The two halves of a ball-shaped shell meet at its equator. At each end of the roll axis they must be strapped together and to the hub behind them. Datum: the point where the roll axis leaves the shell. Two flat facets meet there in a ridge that runs across the joint, each sloping away at 7.2 degrees. Together they form a rhomb, 22 mm from the datum to its corners along the ridge and 39.5 mm across it. Four M3 threads in the hub lie under 3.4 mm holes in the shell, square to the facets, 6.5 mm from the ridge and 10 mm from the joint. The ridge is 107.7 mm from the ball's centre; nothing may stand beyond 113, as the ball rolls over it. Each hop pulls the halves apart with about 100 N here. Ten a year.

A strap that follows both facets can be one piece of sheet with a single fold. I take 5052-H32, 2 mm thick, which bends without cracking. It is laser-cut as a rhomb 3 mm inside the facets' edges, so it never overhangs a window or a neighbouring facet, and folded along its short diagonal by twice 7.2 degrees. The sharp ends are rounded to R1.

Two of the screws lie on each side of the joint, so the sheet itself ties the halves. With 100 N on two screws, and only the 0.3 mm of straight hole under the countersink counted, the bearing pressure is 50 / (3 x 0.3) = 56 MPa, against a yield of about 160 at least. Heads must not touch the floor, so the holes are countersunk to 6.8 mm at 90 degrees, which uses 1.7 of the 2 mm. They are drilled after folding, in a jig, because the fold would shift them. The farthest corner lies at about 111 mm.

The model, in CadQuery:

```python
"""Hub cover. Straps the two halves of the shell to a hub; its ridge lies along y."""

import math
import cadquery as cq

BALL_R = 110
COVER_T, COVER_INSET, COVER_R = 2, 3, 1
COVER_SCREW = (6.5, 10)  # from the ridge, from the equator
M3_CLEAR = 3.4
M3_CSINK = 6.8
PHI = (1 + math.sqrt(5)) / 2
ICOSAHEDRON = dict(A=(0, -1, PHI), B=(1, -PHI, 0), C=(PHI, 0, 1), F=(PHI, 0, -1), a=(0, 1, PHI))


def node(name):
    """A corner of the shell: the mean of three corners of the icosahedron, brought out to the ball. Two names give the middle between them."""
    points = [sum((cq.Vector(ICOSAHEDRON[c]) for c in n), cq.Vector()).normalized() * BALL_R for n in name.split("/")]
    return sum(points, cq.Vector()) * (1 / len(points))


def facet_plane(corners):
    """The outer face of a facet, z pointing out of the ball."""
    a, b, c = corners
    out = (b - a).cross(c - a).normalized()
    return cq.Plane(a, b - a, out if out.dot(a) > 0 else out * -1)


CROWN_FACET = facet_plane([node(name) for name in ("AAa", "Aaa", "AaC")])
ROOF = math.acos(CROWN_FACET.zDir.z)  # slope of the facets beside a ridge


def cover_half():
    """The half of the hub cover on +x: a rhomb a little inside the two facets, cut off at the ridge."""
    high = node("CCF").z
    wide = (node("BCF") - node("CCF/CFF")).Length
    slope = cq.Plane((0, 0, 0), (math.cos(ROOF), 0, -math.sin(ROOF)), (math.sin(ROOF), 0, math.cos(ROOF)))
    return (
        cq.Workplane(slope)
        .polyline([(wide, 0), (0, high), (-wide, 0), (0, -high)])
        .close()
        .offset2D(-COVER_INSET)
        .extrude(COVER_T)
        .edges(">X")
        .fillet(COVER_R)
        .intersect(cq.Workplane().box(2 * wide, 4 * high, 2 * wide, centered=(False, True, True)))
        .copyWorkplane(cq.Workplane(slope).workplane(offset=COVER_T))
        .pushPoints([(COVER_SCREW[0], y) for y in (-COVER_SCREW[1], COVER_SCREW[1])])
        .cskHole(M3_CLEAR, M3_CSINK, 90, depth=2 * COVER_T)
    )


cover = cover_half().mirror("YZ", union=True)

result = cover
```
